A 4 mm thick aluminium suspension arm has a reamed 8.00 mm hole and needs a bearing there that turns on a fixed steel journal, 5.94 mm in diameter. Two thrust faces, each 12 mm across and 11.3 mm apart, limit it endways; the arm's outer face lies 7.0 mm from the outer one. The arm swings through 15° while its wheel pushes up with as much as 28 N, 41 mm outboard of the journal's middle. It works indoors with some dust, greased at assembly, and 16,000 are made a year.

The load itself is small; its 41 mm overhang isn't. It tips the bearing with 28 x 41 = 1,150 N mm, and edge pressure falls with the square of length. A bearing as short as the arm's 4 mm would see about 72 MPa at its ends. Using nearly all the room, 11.08 mm, brings that to about 9 MPa.

Brass C360 runs well on greased steel and turns fast, so the hub is turned from bar and reamed to 6.00 mm. That leaves 0.06 mm on the journal, about 0.02 less where the press closes the bore, or up to 0.3° of tilt over this length, and 0.24 mm of end float.

One end is 8.03 mm across and 4.2 mm long, pressed 0.03 mm tight into the arm and standing 0.2 mm proud, so the hub and not the arm rubs on the thrust face. The other end is 10 mm across; its shoulder stops the press. Chamfers of 0.3 mm lead it in.

The part in OpenSCAD (millimetres):

```openscad
// Arm hub.

$fn = 96;

LEAD_IN = 0.3;
WALL_IN = 80;
ARM_OUT = 71.5;
ARM_T = 4;
ARM_IN = ARM_OUT - ARM_T;
BUSH_D = 6;
BUSH_COLLAR = [12, 1.5];
ARM_FLOAT = 0.24;
HUB_D = 10;
HUB_SEAT = 8;
HUB_PRESS = 0.03;
HUB_PROUD = 0.2;
HUB_OUT = WALL_IN - BUSH_COLLAR[1] - ARM_FLOAT / 2;
HUB_IN = ARM_IN - HUB_PROUD;

// A turned tube, from z = 0 up through two steps of [diameter, length], its ends broken by edge.
module sleeve(lower, upper, bore, edge) {
    r1 = lower[0] / 2;
    r2 = upper[0] / 2;
    shoulder = lower[1];
    top = lower[1] + upper[1];

    rotate_extrude()
        polygon([
            [bore / 2, 0],
            [r1 - edge, 0],
            [r1, edge],
            [r1, shoulder],
            [r2, shoulder],
            [r2, top - edge],
            [r2 - edge, top],
            [bore / 2, top]
        ]);
}

sleeve([HUB_D, HUB_OUT - ARM_OUT], [HUB_SEAT + HUB_PRESS, ARM_OUT - HUB_IN], BUSH_D, LEAD_IN);
```
